Between the turntable of a robot's neck and the frame that stands on it goes a disc that limits the turn to 60 degrees each way and centres the foot of the neck's cover. With the neck's axis as datum, the turntable is 50 mm across with M4 threads at x = ±17, y = ±11 mm and a 14 mm bore full of cables; a fixed post of 8 mm diameter comes up from below at x = -39, y = 0 with the head straight, and the cover's foot is about 97.8 mm inside. The post may meet the disc with 10 N·m about the axis. Plan for 2,000 a year.

All of the disc's work lies in one plane, so it is a flat laser-cut sheet, 2 mm of aluminium 5052. The post hits with 10 / 0.039 = 256 N; on 8 × 2 mm that is 16 MPa.

A curved slot, 9 mm wide, leaves the post 0.5 mm on each side, and its ends are set so that the post touches at exactly 60 degrees. The disc is 97 mm across: that fits the cover's foot with about 0.4 mm all round and leaves 5 mm of metal outside the slot.

The middle hole is 28 mm, twice the turntable's bore, so no cable reaches its edge. Four 4.5 mm holes let the frame's screws clamp the disc. A flat half a millimetre deep on the rim gives the laser a place to enter without a burr on the centring edge, and tumbling breaks the rest.

The model, in FreeCAD:

```python
"""Neck disc. Lies between turntable and neck frame, and centres the neck cover's foot; its slot ends the pan, and the laser enters on its flat."""

from math import degrees, sqrt

import FreeCAD as App
import Part
from FreeCAD import Vector

PAN_RANGE = 60
SHEET_T = 2
SPINDLE_BORE = 14
NECK_DISC_D = 97
PAN_STOP_X = -39
PAN_STOP_D = 8
NECK_FEET = [(x, y) for x in (-17, 17) for y in (-11, 11)]
CLEAR_HOLE = {3: 3.4, 4: 4.5, 5: 5.5}


def stop_slot(centre, radius, start, end, pin, t, play=0.5):
    """A curved slot through a flat, with play on each side of a pin; the pin meets its ends at the angles start and end."""
    short = degrees(play / radius)
    first, last = start + short, end - short
    middle = (first + last) / 2
    half = pin / 2 + play

    def point(r, angle, along=0):
        return centre + App.Rotation(Vector(0, 0, 1), angle).multVec(Vector(r, along, 0))

    outer, inner = radius + half, radius - half
    arcs = [
        Part.Arc(point(outer, first), point(outer, middle), point(outer, last)),
        Part.Arc(point(outer, last), point(radius, last, half), point(inner, last)),
        Part.Arc(point(inner, last), point(inner, middle), point(inner, first)),
        Part.Arc(point(inner, first), point(radius, first, -half), point(outer, first)),
    ]
    wire = Part.Wire([arc.toShape() for arc in arcs])
    return Part.Face(wire).extrude(Vector(0, 0, t))


radius = NECK_DISC_D / 2
flat_y = radius - 0.5
flat_x = sqrt(radius**2 - flat_y**2)
right, left = Vector(flat_x, flat_y, 0), Vector(-flat_x, flat_y, 0)
outline = Part.Wire([
    Part.Arc(right, Vector(0, -radius, 0), left).toShape(),
    Part.LineSegment(left, right).toShape(),
])
disc = Part.Face(outline).extrude(Vector(0, 0, SHEET_T))

cuts = [Part.makeCylinder(SPINDLE_BORE, SHEET_T)]  # twice the spindle's bore, so that no cable reaches its edge
for x, y in NECK_FEET:
    cuts.append(Part.makeCylinder(CLEAR_HOLE[4] / 2, SHEET_T, Vector(x, y, 0)))
cuts.append(stop_slot(Vector(0, 0, 0), -PAN_STOP_X, 180 - PAN_RANGE, 180 + PAN_RANGE, PAN_STOP_D, SHEET_T))

result = disc.cut(cuts)
Part.show(result)
```
